The magnets of an outer-rotor motor need a ring behind them that closes their field and carries their pull to the rotor disc. The motor drives a robot joint. Heights count from the magnets' front ends.
- Magnets: 42 blocks, 16 long, 5 wide, 2 thick, bonded inside the ring with poles alternating. Their flat backs lie 42.4 mm from the axis. Field at their faces: about 1.1 T.
- Rotor disc, aluminium: a spigot of 85.04 mm from 14.5 to 20, then a rim of 88.5 mm. Its first 1.5 mm are fingers between the magnets.
- The ring must stay on the disc when torque reverses and when the magnets pull along the axis.
- Housing: fixed bore of 89.5 mm round the rotor. A channel for leads ends 1 mm ahead of the magnets.
- Torque 6.2 N m at peak; speed 1,320 rpm.
- Dry indoor air.
- Quantity: 1,500 a year.

S235 carries a magnetic field well and turns easily, and zinc keeps it from rusting. The yoke is a plain turned ring of 88.5 mm outside, 85 mm bore and 20 mm length.

Half the field of each 5 mm magnet turns sideways into the wall. With 1.75 mm of steel that makes about 1.1 x 2.5/1.75 = 1.6 T, which S235 still carries. The outside leaves 0.5 mm to the housing.

One straight bore takes both the magnets and the disc's spigot, so the magnets run true to the disc. The magnets' back corners lie on a radius of 42.47 mm and just fit in it, with 0.1 mm for adhesive behind the middle of each block.

The ring reaches 4 mm past the magnets, up to the disc's rim. In that strip, 2 mm from the end, three 1.5 mm radial holes take spring pins into the disc. At peak each pin holds 6,170/(3 x 42.5) = 48 N, and the pins also lock the ring lengthwise.

CAD program (CadQuery, mm):

```python
"""Rotor yoke."""

import cadquery as cq

EDGE = 0.2
YOKE_D = 88.5
YOKE_BORE = 85
YOKE_H = 20
YOKE_PIN_D, YOKE_PIN_L, YOKE_PIN_ANGLES, YOKE_PIN_DROP = 1.5, 4, (0, 120, 240), 2


yoke = (
    cq.Workplane("XY")
    .circle(YOKE_D / 2)
    .circle(YOKE_BORE / 2)
    .extrude(YOKE_H)
    .faces("|Z")
    .edges()
    .chamfer(EDGE)
)

yoke_pin = (
    cq.Workplane("YZ", origin=(YOKE_D / 2 - EDGE, 0, YOKE_H - YOKE_PIN_DROP))
    .circle(YOKE_PIN_D / 2)
    .extrude(YOKE_PIN_L, both=True)
)
for angle in YOKE_PIN_ANGLES:
    yoke = yoke.cut(yoke_pin.rotate((0, 0, 0), (0, 0, 1), angle))

result = yoke
```
